Under four of a spraying drone's motors a nozzle rod hangs from a soft silicone tube, so that it gives way when it touches the crop; this part joins that tube to the motor. The motor has a flat pad with two M3 threads 26 mm apart; measured down from the pad, the tube (13.5 mm bore, 21 mm outside) starts at 6 mm, the rod inside it starts at 32 mm, and the nozzle's tip is at 241 mm. The liquid enters the rod further down; vibration and pesticide are constant, and 12,000 are needed a year.

The tube has to stay on under vibration without a clip, yet be pulled off for repair, so the foot is a barbed spigot on a flange.

The spigot is 15 mm across and stretches the 13.5 mm tube by 11%; the barb, at 16.5 mm, stretches it by 22%. It ends 24 mm below the pad, which leaves 8 mm of bare silicone before the rod begins. That short length is the joint that bends.

The flange is 34 mm across and 3 mm thick at its two screws. Their heads stay above the tube's upper end, and a 1 mm chamfer eases the corner at the spigot's root.

No liquid passes through, so the 11 mm bore is only there to keep the wall near 2 mm, which moulds without sinks. Glass-filled nylon is stiff enough and stands the spray. The mould parts along the barb, so the barb comes out freely, and one core forms the bore and both screw holes.

CAD program (CadQuery, mm):

```python
"""Rod foot. A barbed spigot on a flange; z runs down from the motor base."""

import math
import cadquery as cq

DRAFT = 1
RIB_DRAFT = 0.6
M3_CLEAR = 3.4
FOOT_D = 34
FOOT_SCREWS = 13
FOOT_T = 3
FOOT_LONG = 24
ROD_D = 15
FOOT_BARB = 16.5


def tan(degrees):
    return math.tan(math.radians(degrees))


# The flange is FOOT_T thick at the screws and slopes up to a ridge at y = 0.
ridge = FOOT_T + FOOT_SCREWS * tan(RIB_DRAFT)
eaves = ridge - FOOT_D * tan(RIB_DRAFT)
roof = (
    cq.Workplane("YZ")
    .polyline([(-FOOT_D, 0), (FOOT_D, 0), (FOOT_D, eaves), (0, ridge), (-FOOT_D, eaves)])
    .close()
    .extrude(FOOT_D, both=True)
)
flange = cq.Workplane("XY").circle(FOOT_D / 2).extrude(2 * FOOT_T).intersect(roof)

spigot = (
    cq.Workplane("XZ")
    .polyline([
        (0, 0),
        (ROD_D / 2 + FOOT_T + 1, 0),
        (ROD_D / 2, FOOT_T + 1),
        (ROD_D / 2, FOOT_LONG - 7),
        (FOOT_BARB / 2, FOOT_LONG - 7),
        ((ROD_D - 1.5) / 2, FOOT_LONG),
        (0, FOOT_LONG),
    ])
    .close()
    .revolve(360, (0, 0, 0), (0, 1, 0))
)

bore = cq.Workplane("XY").circle((ROD_D - 4) / 2).extrude(FOOT_LONG, taper=DRAFT)
screws = (
    cq.Workplane("XY")
    .pushPoints([(0, -FOOT_SCREWS), (0, FOOT_SCREWS)])
    .circle(M3_CLEAR / 2)
    .extrude(FOOT_T)
)

result = flange.union(spigot).cut(bore).cut(screws)
```
